- Seals the joint between the two cast halves of a drone's motor pod, which houses a speed controller. Rinsed daily; opened for repair.
- Datum: the motor's axis, x outward along the arm.
- Outline of the halves: a 66 mm circle; a nose to x 43, 38 mm wide; a neck to x -43, 47 mm wide. Outer corners R7, inner corners R4. Wall 2.2 mm.
- Gap between the halves when screwed up: 1.0 mm.
- Screws: four M3 at x -36.5 and -20, y ±18.5.
- Arm: a 30 mm tube enters along the neck and ends at x -15.5, halfway through a bulkhead about 4 mm thick at the joint. Beyond the tube its bore is 27 mm. A rubber bung fills tube and bore.
- The chamber outward of the bulkhead must stay dry.
- Number needed: 18,000 a year.

The 1.0 mm gap is fixed by the castings, so a soft material has to fill it without holding them apart. I use closed-cell EPDM sponge, 1.5 mm thick, which is squeezed by a third. Self-adhesive sheet is cut on a steel-rule die, and the glue keeps the gasket on one half when the pod is opened.

Round the chamber it is a strip 3.2 mm wide, wider than the 2.2 mm wall, so a small shift in sticking still covers the metal. The outer edge stays 0.2 mm inside the outline.

Over the neck the strip widens into two full lands with 3.2 mm holes for the screws. They cover the bulkhead's face on each side. There they come in to 27 mm apart and butt against the bung, which closes the ring. Further back they stand 30.2 mm apart, to clear the tube.

The model, in CadQuery:

```python
"""Pod gasket. Closed-cell EPDM, squeezed by a third between base and cover; its two ends butt against the bung."""

import math
import cadquery as cq

WHEELBASE = 1407
ROTOR_R = WHEELBASE / 2
BOLT_HOLE = 3.2
TUBE_D, TUBE_WALL = 30, 1.5
OUTER_TUBE_L = 325
HINGE_R = 340
OUTER_TUBE_X = 23
POD_D = 66
POD_NOSE = 43
POD_NOSE_W = 38
POD_NECK_W = 47
POD_GASKET_T, POD_GASKET_W, BULKHEAD_T = 1.5, 3.2, 5.4
POD_TUBE_X = HINGE_R + OUTER_TUBE_X + OUTER_TUBE_L - ROTOR_R
POD_SCREW_X = (-36.5, -20)
POD_SCREW_Y = 18.5


def oblong(width, length, radius=0, x=0):
    block = cq.Workplane("XY", origin=(x, 0, 0)).rect(width, length).extrude(POD_GASKET_T)
    return block.edges("|Z").fillet(radius) if radius else block


POD_SCREWS = [(x, j * POD_SCREW_Y) for x in POD_SCREW_X for j in (-1, 1)]


def pod_plan(inset):
    """A drum between the tube's neck and the nose."""
    drum_r = POD_D / 2 - inset
    return (
        cq.Workplane("XY")
        .circle(drum_r)
        .extrude(POD_GASKET_T)
        .union(oblong(POD_NOSE - 2 * inset, POD_NOSE_W - 2 * inset, 7 - inset, x=POD_NOSE / 2))
        .union(oblong(POD_NOSE - 2 * inset, POD_NECK_W - 2 * inset, 7 - inset, x=-POD_NOSE / 2))
        .edges("|Z")
        .filter(lambda e: abs(math.hypot(e.Center().x, e.Center().y) - drum_r) < 0.01)
        .fillet(4 + inset)
    )


rim, bay = pod_plan(0.2), pod_plan(0.2 + POD_GASKET_W)
opening = (
    bay
    .intersect(oblong(2 * POD_NOSE, POD_D, x=POD_TUBE_X + BULKHEAD_T / 2 + POD_NOSE))
    .union(oblong(POD_NOSE, TUBE_D - 2 * TUBE_WALL, x=-POD_NOSE / 2))
    .union(oblong(POD_NOSE, TUBE_D + 0.2, x=POD_TUBE_X + 0.1 - POD_NOSE / 2))
)
screw_holes = cq.Workplane("XY").pushPoints(POD_SCREWS).circle(BOLT_HOLE / 2).extrude(POD_GASKET_T)

result = rim.cut(opening).cut(screw_holes)
```
